When the head of a linear module returns, something must reach from its front plate through the body and push a hydraulic damper at the back.
- Front plate: 12 mm thick, with an M6 thread right through. With the head home, its rear face is 140.5 mm ahead of the body's rear face.
- The damper must then be pushed in to 21 mm ahead of the body's rear face. Its button is 6 mm in diameter.
- The way through the body is 8.5 mm in diameter for 91 mm from the front face, and wider after that.
- Nothing may stand out of the plate's front face, where a tool is bolted on. Fitting is from behind; tightening from the front is possible before the tool goes on.
- Load: about 240 N on average over the damper's 15 mm, at 8 bar.
- Quantity: 50 a year.

From plate to button the distance is 140.5 − 21 = 119.5 mm, and only a slim rod fits the way. I turn it from 303 stainless, which cuts easily and needs no coating.

The main length is 8 mm in diameter, with 0.25 mm of air all round in the body. The last 31 mm are 6 mm, the width of the damper's button. Buckling is the load case to look at. Even if the whole rod were 6 mm thick and free at its tip, it would carry about 2.1 kN, against an average of 240 N.

The 8 mm shoulder bears on the plate, so the push does not go through the thread. A 4.5 mm undercut, 2 mm long, lets the M6 thread run in until the shoulder seats. Stud and undercut together are 11.8 mm, which ends 0.2 mm below the front face. A 1.5 mm screwdriver slot in that end tightens it.

The model, in build123d:

```python
"""Damper rod: z = 0 at the end that pushes the damper, z toward the front plate."""

import itertools
from typing import NamedTuple
from build123d import *

LEAD_IN = 0.4
ROD_D = 8
DRIVER_SLOT = 1.5
BODY_L = 140
END_GAP = 0.5
FRONT_T = 12
DAMPER_X, STOP_X, STRIKE_NOSE = 21, 11.5, 31  # how far ahead of the body's rear face this rod and a similar stop rod end when the head is home, and the length of their 6 mm noses


class Round(NamedTuple):
    """One length of a turned piece; a thread runs in from the free end, and edge is the chamfer there. A cone runs from d up to the diameter to."""

    d: float
    length: float
    thread: float = 0
    edge: float = LEAD_IN
    to: float = 0


def both(size):
    return (-size, size)


def half_section(points):
    with BuildSketch(Plane.XZ) as section:
        Polygon(*[p for p, _ in itertools.groupby(points)], align=None)
    return section.sketch


def length_of(rounds):
    return sum(r.length for r in rounds)


def end_chamfer(end):
    return 0.7 if end.thread else end.edge


def turned(rounds):
    """Half section of a turned piece that stands on z = 0, chamfered at both ends."""
    points, z = [], 0
    for part in rounds:
        points += [(part.d / 2, z), ((part.to or part.d) / 2, z + part.length)]
        z += part.length
    (r0, _), (r1, _), c0, c1 = points[0], points[-1], end_chamfer(rounds[0]), end_chamfer(rounds[-1])
    return half_section([(0, 0), (r0 - c0, 0), (r0, c0), *points[1:-1], (r1, z - c1), (r1 - c1, z), (0, z)])


def panel(xs, ys, radius=0, plane=Plane.XY):
    """A rectangle between two x and two y of a plane."""
    with BuildSketch(plane) as sketch:
        with Locations((sum(xs) / 2, sum(ys) / 2)):
            Rectangle(abs(xs[1] - xs[0]), abs(ys[1] - ys[0]))
        if radius:
            fillet(sketch.vertices(), radius)
    return sketch.sketch


def cross_slot(width, across):
    return panel(both(width / 2), both(across))


STRIKE_STUD = [Round(4.5, 2), Round(6, FRONT_T - 2.2, thread=FRONT_T - 2.2)]
DAMPER_ROD, STOP_ROD = ([Round(6, STRIKE_NOSE), Round(ROD_D, BODY_L + END_GAP - x - STRIKE_NOSE), *STRIKE_STUD] for x in (DAMPER_X, STOP_X))
rounds = DAMPER_ROD

with BuildPart() as piece:
    revolve(turned(rounds), Axis.Z)
    extrude(Pos(0, 0, length_of(rounds)) * cross_slot(DRIVER_SLOT, rounds[-1].d), -DRIVER_SLOT, mode=Mode.SUBTRACT)

result = piece.part
```
